Keeps walls away from one propeller of a 52 g toy quadcopter. Datum: the rotor's axis, x outboard along the arm, z up from the floor (mm).

- Seat: the ends of three bosses under the arm, z 20.3. The screw's is 4.4 across, each socket's 3.8.
- Screw 1.4 x 8 from below at x 6.8; its thread starts at z 23.9.
- Two sockets, 2.08 across and 2.2 deep, at x 2.9, y ±3.3.
- A bearing tube, 3.9 across, comes down on the axis to z 18.4. It must not be loaded.
- The motor's pod, 11.8 across at the seat's height, stands inboard of the tube and reaches the floor. Its near side is at x -2.1.
- Blades sweep to radius 42.6, down to z 39 at the tips and z 35 near the hub.
- Walls arrive from anywhere within 45° of x. Stay within radius 60.
- Bump: 52 g at 1 m/s, 26 mJ.
- Users replace it. 800,000 a year.

The guard has to absorb 26 mJ by bending, without cracking and without rising into the blade. Polypropylene suits that, injection moulded in one piece.

A rail of radius 49.8 covers 47° to each side, just past the 45° asked, and ends in 4.8 mm balls that are kind to fingers and paint. It lies at z 35, below the blade tips. Two struts, 59° apart, carry it. Their web is only 0.75 mm, so edge ribs do the work: 3.4 mm deep at the root, where bending is greatest, fading to 0.5 mm at the rail. Windows save weight.

Two 2 mm dowels take knocks and one screw holds the guard up. The fork round the bearing tube is 4.4 mm wide, so the dowels touch first.

The rail's ends are much softer than its middle. A bump there may still reach the blade and has to be tested.

CAD program (CadQuery, mm):

```python
"""Guard."""

import math
import cadquery as cq

ROTOR = 67                            # from the quadcopter's centre to the rotor's axis; NOSE, the guard's screw, is measured likewise
DRAFT = 1
RIB_DRAFT = 0.6
SKY = 45                              # above every moulding
CLEAR_D = 1.6
HEAD_D = 3.2
TUBE_D = 3.8
NOSE = 73.8
RAIL_R, RAIL_Z, RAIL_ARC, RAIL_W, BEAD_D, BALL_D = 49.8, 35, 47, 3.3, 2.2, 4.8
GUARD_Z, WEB, STRUT_ANGLE, BASE_R, FORK_X = 20.3, 0.75, 29.5, 5, -0.4
RAIL_BLEND, BEAD_H = 1.5, 2           # the height of the bead
STRUT = [(0, 2.5, 15), (21, 3.15, 21), (RAIL_R, 1.5, 35)]            # radius, half width, height at which that holds
STRUT_RISE = [(10.5, GUARD_Z), (18, 23.4), (30, 29.5), (40, 33.9), (47, RAIL_Z + WEB / 2)]   # radius, top of the web
WINDOW = [(14.4, 1.8), (34.2, 0.8)]                                  # radius, half width
EDGE_RIB_W, RIB_DEPTHS, FORK_RISE = 0.7, (3.4, 3.4, 2, 0.9, 0.5), 1.6
PIP, PIP_D, GUARD_BOSS_D, GUARD_SEAT, FORK_PLAY = 38, 2, 4.8, 19.1, 0.6
DOWEL_X = 2.9
DOWEL_Y = 3.3
DOWEL_D = 2
DOWEL_H = 1.8


def tan(degrees):
    return math.tan(math.radians(degrees))


def polar(radius, degrees):
    return radius * math.cos(math.radians(degrees)), radius * math.sin(math.radians(degrees))


def eased(table, x):
    """The values at x on a smooth curve through a table's rows; the first column is x."""
    k = min(max(sum(row[0] <= x for row in table) - 1, 0), len(table) - 2)
    before, a, b, after = (table[min(max(k + i, 0), len(table) - 1)] for i in (-1, 0, 1, 2))
    step = b[0] - a[0]
    t = (x - a[0]) / step
    slopes = [((b[i] - before[i]) / (b[0] - before[0]), (after[i] - a[i]) / (after[0] - a[0])) for i in range(1, len(a))]
    return [p + (q - p) * t * t * (3 - 2 * t) + step * t * (1 - t) * ((1 - t) * m - t * n) for p, q, (m, n) in zip(a[1:], b[1:], slopes)]


def turned(*profile):
    """A solid of revolution about z from its corners (radius, height)."""
    return cq.Workplane("XZ").polyline(profile).close().revolve(360, (0, 0, 0), (0, 1, 0))


def post(d, z0, z1, draft=DRAFT):
    """A round post or core pin, d across at z0, that widens toward z1."""
    return turned((0, z0), (d / 2, z0), (d / 2 + abs(z1 - z0) * tan(draft), z1), (0, z1))


def pad(length, width, z0, z1, draft=DRAFT, x=0.0):
    """A block, length by width at z0, that widens toward z1."""
    grow = abs(z1 - z0) * tan(draft)
    return (
        cq.Workplane("XY", origin=(x, 0, z0))
        .rect(length, width)
        .workplane(offset=z1 - z0)
        .rect(length + 2 * grow, width + 2 * grow)
        .loft(ruled=True)
    )


def pear(x0, r0, x1, r1):
    """Two circles on the x axis, joined by their tangents."""
    angle = math.degrees(math.acos((r0 - r1) / (x1 - x0)))
    (ax, ay), (bx, by) = polar(r0, angle), polar(r1, angle)
    return (
        cq.Workplane("XY")
        .moveTo(x0 + ax, ay)
        .threePointArc((x0 - r0, 0), (x0 + ax, -ay))
        .lineTo(x1 + bx, -by)
        .threePointArc((x1 + r1, 0), (x1 + bx, by))
        .close()
    )


def on_dowels(shape):
    """The two dowels of a guard, from its rotor's axis."""
    return shape.translate((DOWEL_X, DOWEL_Y, 0)).union(shape.translate((DOWEL_X, -DOWEL_Y, 0)))


def on_struts(shape):
    """A shape that lies along x, turned onto each of the two struts."""
    left, right = (shape.rotate((0, 0, 0), (0, 0, 1), angle) for angle in (STRUT_ANGLE, -STRUT_ANGLE))
    return left.union(right)


def dish(drop, reach=RAIL_R + 0.3, ribs=False):
    """All that lies under the guard's web or under its ribs, lowered by drop: flat at the arm, rising along the struts, flat at the rail."""
    rise = [(r, z - drop - depth * ribs) for (r, z), depth in zip(STRUT_RISE, RIB_DEPTHS)]
    return (
        cq.Workplane("XZ")
        .spline(rise, tangents=[(1, 0.25), (1, 0)])
        .lineTo(reach, rise[-1][1])
        .lineTo(reach, 0)
        .lineTo(0, 0)
        .lineTo(0, rise[0][1] + FORK_RISE * ribs)
        .close()
        .revolve(360, (0, 0, 0), (0, 1, 0))
        .rotate((0, 0, 0), (0, 0, 1), 180)
    )


def strut_plan(inset, lean=0, z=0.0):
    """One strut along x, less inset at its edges, at the height z; its sides lean out (1) or in (-1) as they rise."""
    (r0, h0), (r1, h1), (r2, h2) = [(r, half - inset + lean * (z - height) * tan(RIB_DRAFT)) for r, half, height in STRUT]
    return (
        cq.Workplane("XY", origin=(0, 0, z))
        .moveTo(r0, h0)
        .threePointArc((r1, h1), (r2, h2))
        .lineTo(r2, -h2)
        .threePointArc((r1, -h1), (r0, -h0))
        .close()
    )


def strut_block(inset, lean):
    """A tall, drafted block with a strut's outline."""
    outlines = [strut_plan(inset, lean, z).val() for z in (GUARD_Z - 10, SKY)]
    return cq.Workplane(obj=cq.Solid.makeLoft(outlines, True))


fork_d, screw, boss_z = TUBE_D + FORK_PLAY, NOSE - ROTOR, GUARD_Z - WEB - RIB_DEPTHS[0]
between_ribs = (
    on_struts(strut_block(EDGE_RIB_W, -1))
    .cut(post(fork_d + 2 * EDGE_RIB_W + 0.1, boss_z - 1, GUARD_Z, RIB_DRAFT))
    .cut(pad(screw, EDGE_RIB_W, boss_z - 1, GUARD_Z, RIB_DRAFT, x=screw / 2))
    .intersect(dish(WEB, RAIL_R + 1))
)

# The web: a round base, the struts, and their blends into the rail
inner, outer, end = RAIL_R - RAIL_W / 2 + 0.1, RAIL_R + 0.1, RAIL_ARC - 5
rail_web = (
    cq.Workplane("XY")
    .moveTo(*polar(inner, -end))
    .threePointArc((inner, 0), polar(inner, end))
    .lineTo(*polar(outer, end))
    .threePointArc((outer, 0), polar(outer, -end))
    .close()
    .extrude(SKY)
)
web = (
    on_struts(strut_plan(0.1).extrude(SKY))
    .union(cq.Workplane("XY").center(screw, 0).circle(BASE_R).extrude(SKY))
    .union(rail_web)
    .edges("|Z")
    .filter(lambda e: abs(math.hypot(e.Center().x, e.Center().y) - inner) < 0.01
            and abs(e.Center().y) < polar(RAIL_R, STRUT_ANGLE + 5)[1])
    .fillet(RAIL_BLEND)
)
pip_z = eased(STRUT_RISE, PIP)[0]
part = (
    web.cut(dish(WEB))
    .union(on_struts(strut_block(0, 1)))
    .intersect(dish(0))
    .cut(dish(WEB, ribs=True))
    .cut(between_ribs)
    .cut(on_struts(pear(WINDOW[0][0], WINDOW[0][1], WINDOW[1][0], WINDOW[1][1]).extrude(SKY)))
    .union(on_struts(post(PIP_D - 0.4, pip_z + 0.45, pip_z - 0.45, 10).translate((PIP, 0, 0))))
)

# The rail: a flat with a bead along it, and a ball at each end
rail = (
    cq.Workplane("XZ", origin=(RAIL_R, 0, RAIL_Z))
    .placeSketch(cq.Sketch().rect(RAIL_W, WEB + 0.04).ellipse(BEAD_D / 2, BEAD_H / 2).clean())
    .revolve(2 * RAIL_ARC, (-RAIL_R, 0, 0), (-RAIL_R, 1, 0))
    .rotate((0, 0, 0), (0, 0, 1), -RAIL_ARC)
)
balls = (
    cq.Workplane("XY", origin=(0, 0, RAIL_Z))
    .pushPoints([polar(RAIL_R, side * RAIL_ARC) for side in (1, -1)])
    .sphere(BALL_D / 2)
)
part = part.union(rail).union(balls)

# The fork that stands clear round the bearing tube, the dowels, and the screw's boss
r, top = DOWEL_D / 2, GUARD_Z + DOWEL_H
dowel = turned((0, GUARD_Z), (r + 0.02, GUARD_Z), (r, top - 0.3), (r - 0.3, top), (0, top))
part = (
    part.cut(post(fork_d, GUARD_Z, boss_z, RIB_DRAFT))
    .cut(pad(4, 2 * BASE_R, GUARD_Z, boss_z, x=FORK_X - 2))
    .union(on_dowels(dowel))
    .union(post(GUARD_BOSS_D, boss_z, GUARD_Z - WEB / 2).translate((screw, 0, 0)))
    .cut(post(HEAD_D, GUARD_SEAT, boss_z - 1).translate((screw, 0, 0)))
    .cut(post(CLEAR_D, GUARD_SEAT, GUARD_Z, 0).translate((screw, 0, 0)))
)

result = part
```
